We need a small buffer that a swivel drive's lever strikes at the end of each swing. The lever is flat and hits at 0.55 m/s, 29 mm from its axis, with a load of 1.1 kg cm² behind it. Air then holds it there with up to 230 N. At the normal setting the lever lies flat on the buffer; fine adjustment of the stop, up to 3 mm further in, tilts it by up to 6°.

The buffer sits in the end of an M10 screw; that end face is the datum. The hole is 5 mm in diameter and 3 mm deep with a flat floor, and has a groove of 5.8 mm diameter from 1.4 to 2.5 mm deep. The striking face must be 3 mm in front of the datum, and the lever must never reach the steel. Screw and buffer pass together through an M10 thread, which leaves 8.3 mm. It should be replaceable without glue. Range -10 to 60 °C; 2,400 a year, two per unit.

The blow itself is small: half of 1.1 kg cm² times (18.9 rad/s)² is 0.02 J. The lasting 230 N matters more, so I choose a hard TPU, 95 Shore A, and make the head nearly as wide as the thread allows, 7.8 mm. The flat striking face is 7.1 mm across inside its chamfer, which gives 230 / 40 = 5.8 MPa while the lever lies flat. At 6° the lever is 7.1 x tan 6° = 0.75 mm out of true across the face and presses on one edge first. If the whole face just touches, that edge takes twice the mean, about 12 MPa; if less of it touches, more. How far it sinks in, and how it ages, must be tested, both flat and at 6°.

The stem is 3 mm long and stands on the floor of the hole, so the head is supported across its whole width. A barb of 5.7 mm snaps into the groove, and the buffer can be pulled out and replaced. The part is round and injection moulded, with its parting line at the back of the head, away from the striking face. The barb's square back would catch in a plain mould half, so two slides form the stem.

The part in FreeCAD (millimetres):

```python
"""Stop buffer. z = 0 is the face that the lever strikes."""

import FreeCAD as App
import Part
from FreeCAD import Vector

EDGE, LEAD = 0.3, 0.5  # a broken edge, a lead-in
BARB = 0.35
STOP_TOP = 30.5
STOP_FACE = 10
STOP_L = 17.5
BUFFER_D, BUFFER_STEM, BUFFER_L = 7.8, 5, 6


def broken(section):
    """The corners of a turned section in the XZ plane, with its chamfers worked in."""
    corners, points = [Vector(p[0] / 2, 0, p[1]) for p in section], []
    for k, (here, given) in enumerate(zip(corners, section)):
        beside = (corners[k - 1], corners[(k + 1) % len(corners)])
        points += [here + (other - here).normalize() * given[2] for other in beside] if len(given) > 2 else [here]
    return points


def half_section(section):
    points = broken(section)
    return Part.Face(Part.makePolygon(points + points[:1]))


def barbed(d, end):
    """The corners of a barb that ends at z = end, on a stem of that diameter."""
    return [(d, end - 1), (d + 2 * BARB, end - 1), (d + 2 * BARB, end - 0.7), (d - 0.2, end)]


BUFFER_HEAD = STOP_TOP - STOP_L - STOP_FACE
BUFFER = [(BUFFER_D - 0.1, 0, EDGE), (BUFFER_D, BUFFER_HEAD), (BUFFER_STEM + 0.1, BUFFER_HEAD), *barbed(BUFFER_STEM, BUFFER_L - LEAD),
          (BUFFER_STEM - 0.3, BUFFER_L), (0, BUFFER_L), (0, 0)]

buffer = half_section(BUFFER).revolve(Vector(0, 0, 0), Vector(0, 0, 1), 360)

result = buffer
Part.show(result)
```
